Background: at the tip of each support leg, a pallet stacker has a rocker with two load wheels. The rocker swings on one pin.

- The leg ends in two cheeks, each 15 mm thick and 100 mm apart inside, with reamed 20 mm bores.
- The rocker's two plates are 10 mm thick, have reamed 20 mm bores and run 1 mm inside the cheeks.
- The load is 11.7 kN upward, shared by both plates; the swing is ±8°.
- An M8 set screw in the outer cheek presses on the pin from above.
- Nothing may stand out beyond the cheeks, because a fork comes down over them.
- The pin is pushed in from the side and must come out again for wheel changes.
- It works indoors, close to the floor, in dust and dirt, and must not rust. We need 600 a year.

Each side carries 5.85 kN from the middle of a plate to the middle of a cheek, 13.5 mm away. On a 19.94 mm pin that bends to 5,850 x 13.5 / 778 = 102 MPa, which C45 bears easily. The pressure in a rocker plate is 5,850 / (20 x 10) = 29 MPa, acceptable for a slow swing of a few degrees.

The pin is 130 mm long, flush with both cheeks. The wheels push it up against the set screw with 5.85 kN, and the screw's point bruises it; on a plain pin the raised edge can jam in the bores when the pin has to come out. So a groove 8 mm wide and 0.5 mm deep runs round each end, with its middle 7.5 mm from the end face, under the screw. The screw marks only the groove's floor and keeps the pin from creeping sideways; once it is backed off, a drift pushes the pin out either way. Beside groove and chamfer, 6 mm of the pin still bears in each cheek: 5,850 / (20 x 6) = 49 MPa, which steel bears easily where the pin doesn't turn. Bright bar is faced, grooved, given 1 mm chamfers to find the four bores, and then ground centreless, which also takes the burrs off the grooves' edges. The diameter leaves 0.06 mm of play in the bores. Zinc protects it near the floor, except where the swinging rocker plates rub it off; there the pin needs grease, when it is fitted and at every wheel change.

The part in CadQuery (millimetres):

```python
"""Rocker pin."""

import cadquery as cq

LEG_W = 100
CHEEK_T = 15
AXLE_D = 20
CHAMFER = 1
GROOVE_W, GROOVE_DEPTH = 8, 0.5  # round each end, so that the set screw's mark can't jam in the bores

diameter = AXLE_D - 0.06
length = LEG_W + 2 * CHEEK_T
r, floor = diameter / 2, diameter / 2 - GROOVE_DEPTH
middles = (CHEEK_T / 2, length - CHEEK_T / 2)  # the screw stands in the middle of the outer cheek
grooves = [corner for z in middles for corner in ((r, z - GROOVE_W / 2), (floor, z - GROOVE_W / 2), (floor, z + GROOVE_W / 2), (r, z + GROOVE_W / 2))]

# A half section (radius, z) for revolve.
result = (
    cq.Workplane("XZ")
    .polyline([(0, 0), (r - CHAMFER, 0), (r, CHAMFER), *grooves, (r, length - CHAMFER), (r - CHAMFER, length), (0, length)])
    .close()
    .revolve(360, (0, 0), (0, 1))
)
```
